A tank mixer's drive is aimed on a ball joint, and this part lies between the ball and its socket to damp vibration and to grip once the joint is tightened. From the ball's centre, the ball has a radius of 52 mm on a ring 56 mm wide with a 13 mm slot, the socket has a radius of 55 mm and ends at a plane 31 mm out, and an M12 bolt runs through the middle of both. The bolt presses with 16 kN, and the joint must then hold 25 N m about the bolt and 79 N m in tilt, wet or oily; 1,500 pieces are needed each year.

Grip and damping both call for rubber, but 16 kN on the ring's narrow face is about 5 MPa, which would squeeze out a soft grade. I use nitrile of 90 Shore A, which also stands oil.

The pad is a spherical cap with an even 3 mm wall, filling the space between the 52 and 55 mm radii. It reaches 55° from the bolt's axis, just to the socket's edge. A 13 mm hole passes the bolt.

At a wet friction of 0.15 it holds 16 kN × 0.15 × about 49 mm = 118 N m in tilt. About the bolt the mean radius is only some 28 mm, which gives 67 N m, still well over the 25 N m asked. Both are to be tested.

It is compression moulded in a shut mould: the cap has no undercut, and an even wall cures evenly.

The part in CadQuery (millimetres):

```python
"""Isolator pad."""

from math import radians, tan
import cadquery as cq

BALL_R = 52
SLOT_W = 13
CUP_R = 58.5
PAD_T = 3
PAD_ANGLE = 55

cone = (
    cq.Workplane("XZ")
    .polyline([(0, 0), (CUP_R * tan(radians(PAD_ANGLE)), CUP_R), (0, CUP_R)])
    .close()
    .revolve(360, (0, 0), (0, 1))
)
rod = cq.Workplane("XY").circle(SLOT_W / 2).extrude(CUP_R)

pad = (
    cq.Workplane("XY")
    .sphere(BALL_R + PAD_T)
    .cut(cq.Workplane("XY").sphere(BALL_R))
    .intersect(cone)
    .cut(rod)
)

result = pad
```
